On the rear of a robot's servo motor sits an encoder, 70 mm across and 39 mm high, that needs protection from weld spatter, dust and knocks. From the motor's axis and rear face, the face is a 174 mm square with cut corners, four M5 threads lie on its diagonals at 74 mm radius, and the encoder's 12 mm socket points sideways 32 mm above the face with its mouth 76 mm out and a tongue of the same width below it; the plug's nut grips 8 mm of thread and must be turned with the cover in place. A 28 mm power plug leaves the motor on the same side, 24 mm below the rear face, and three motors per robot make 3,000 covers a year.

At 3,000 a year a mould pays, and moulding gives a stepped shell in one piece. PC-ABS takes knocks, and the V0 grade doesn't keep burning after a spark.

The shell follows the motor's octagon and steps in round the encoder, 52 mm high in all, with a 3 mm wall. Where it steps, outside corners have 4.5 mm radius and inside ones 1.5 mm, and the octagon's upright corners have 5.5 and 2.5 mm, so the wall stays even and doesn't sink. The main walls lean at least 2° to leave the mould.

A nose covers the socket's root but ends about 10 mm short of its mouth, so the plug's nut is free. A 13 mm slot, open toward the motor, lets the cap slide on over the socket, and the tongue nearly fills it. The nose leans 3° because core and cavity shut on each other there.

Four 12 mm bosses carry the screws' load straight to the motor. Two tabs hang beside the power plug.

CAD program (CadQuery, mm):

```python
"""Main motor cap."""

import math
import cadquery as cq

DRAFT = 1  # degrees, on the tabs and the slot
SHUT_OFF = 3  # degrees, on a moulded wall through which the core shuts on the cavity
CLEARANCE = {3: 3.4, 4: 4.5, 5: 5.5, 6: 6.6, 8: 9, 10: 11, 12: 13.5, 16: 17.5, 20: 22}

SQUARE = 174
SOCKET, SOCKET_REACH = 32, 76  # height and reach of the coder's socket, whose thread stands clear of the cap
CAP = [(174, 76, 0), (173, 75.5, 12), (90, 64, 20), (87, 62, 45), (66, 48, 46), (64, 47, 52)]  # across flats, length of a flat, height
CAP_WALL = 3
CAP_RADII = (1.5, 4.5)  # of its inside and outside corners
CAP_SCREW = (5, 74, 17)  # size, radius, height of its boss
CAP_NOSE = (67, 59, 44)  # over the coder's socket: reach, width, height
CAP_EARS = ((-48, -17, 40), (23, 36, 16))  # beside the power plug: from, to, drop
CODER_PLUG = (15, 20, 30, 12)
CAP_SLOT = CODER_PLUG[3] + 1  # open toward the motor, so that the cap goes on over the socket

LEAN = math.tan(math.radians(DRAFT))


def octagon(flats, side, radius):
    """A square with cut corners, all rounded; side is what is left of each flat."""
    f, s = flats / 2, side / 2
    corners = [(-f, -s), (-s, -f), (s, -f), (f, -s), (f, s), (s, f), (-s, f), (-f, s)]
    return cq.Sketch().polygon(corners + corners[:1]).vertices().fillet(radius)


def new_edges(body, *parts):
    """The edges of a body that none of its parts had."""
    old = [e for part in parts for e in part.edges().vals()]
    return body.newObject(cq.Compound.makeCompound(body.edges().vals()).cut(*old).Edges())


def cap_body(wall=0):
    """The stepped octagon of a cap and its nose, or with a wall the room inside them; every corner is rounded."""
    root, crest = CAP_RADII[::-1 if wall else 1]
    heights = [z - wall * bool(z) for _, _, z in CAP]
    sections = [
        octagon(flats - 2 * wall, side - 0.8 * wall, crest + 1).moved(cq.Location((0, 0, z)))
        for (flats, side, _), z in zip(CAP, heights)
    ]
    steps = cq.Workplane("XY").placeSketch(*sections).loft(ruled=True)
    for k, z in enumerate(heights[1:]):
        steps = steps.edges().filter(lambda e: abs(e.Center().z - z) < 0.001).fillet(root if k % 2 else crest)

    reach, width, height = CAP_NOSE
    nose = (
        cq.Workplane("XY", origin=((reach - wall) / 2, 0, 4))
        .sketch()
        .rect(reach - wall, width - 2 * wall)
        .vertices()
        .fillet(crest + 3)
        .finalize()
        .extrude(height - wall - 4, taper=SHUT_OFF)
        .faces(">Z")
        .edges()
        .fillet(crest)
    )
    return new_edges(steps.union(nose), steps, nose).fillet(root)


def cap_ear(start, end, drop):
    """A tab that hangs from the rim, beside the motor."""
    x, t = SQUARE / 2 + 0.5, CAP_WALL
    corners = [
        (x - 2, 0),
        (x, 0),
        (x + 0.015 * drop, -drop),
        (x + t - 0.015 * drop, -drop),
        (x + t, 0),
        (x + t - 0.5, t),
        (x - 2, t),
    ]
    profile = (
        cq.Sketch()
        .polygon(corners + corners[:1])
        .vertices(cq.selectors.NearestToPointSelector((x + t - 0.5, t, 0)))
        .fillet(1)
    )
    sides = (
        cq.Workplane("YZ")
        .polyline([
            (start + drop * LEAN, -drop),
            (end - drop * LEAN, -drop),
            (end, 0),
            (end - t * LEAN, t),
            (start + t * LEAN, t),
            (start, 0),
        ])
        .close()
        .extrude(2 * x)
    )
    return cq.Workplane("XZ", origin=(0, end, 0)).placeSketch(profile).extrude(end - start).intersect(sides)


def at_screws(corners):
    """An outline of (radius, station), turned about the axis of each screw."""
    turned = cq.Workplane("XZ").polyline(corners).close().revolve(360, (0, 0, 0), (0, 1, 0)).val()
    pitch = CAP_SCREW[1] * math.sqrt(2)
    return cq.Workplane("XY").rarray(pitch, pitch, 2, 2).eachpoint(lambda loc: turned.moved(loc), True)


def cap_bosses():
    d, _, height = CAP_SCREW
    return at_screws([(0, 0), (d + 0.7, 0), (d + 1, height - 3.3), (d + 0.8, height), (0, height)])


def cap_room():
    """What the mould's core forms: the room round the bosses, whose roots are filleted."""
    room, bosses = cap_body(CAP_WALL), cap_bosses()
    roots = new_edges(room.cut(bosses), room, bosses).filter(lambda e: e.BoundingBox().zmin > 1)
    return roots.fillet(0.3 * CAP_WALL)


def cap_holes():
    d, _, height = CAP_SCREW
    return at_screws([(0, 0), (CLEARANCE[d] / 2 + 0.2, 0), (CLEARANCE[d] / 2, height), (0, height)])


def cap_port():
    """The slot that the coder's socket passes."""
    half, top = CAP_SLOT / 2, SOCKET + CAP_SLOT / 2
    foot, end = half + top * LEAN, SOCKET_REACH + 1
    profile = (
        cq.Sketch()
        .polygon([(-foot, 0), (foot, 0), (half, top), (-half, top), (-foot, 0)])
        .vertices(">Y")
        .fillet(half - 0.5)
    )
    side = (
        cq.Workplane("XZ")
        .polyline([(0, 0), (end, 0), (end - 2 * top * LEAN, 2 * top), (0, 2 * top)])
        .close()
        .extrude(2 * foot, both=True)
    )
    return cq.Workplane("YZ").placeSketch(profile).extrude(2 * SOCKET_REACH).intersect(side)


part = cap_body().union(cap_bosses())
for ear in CAP_EARS:
    part = part.union(cap_ear(*ear))

result = part.cut(cap_room()).cut(cap_port()).cut(cap_holes())
```
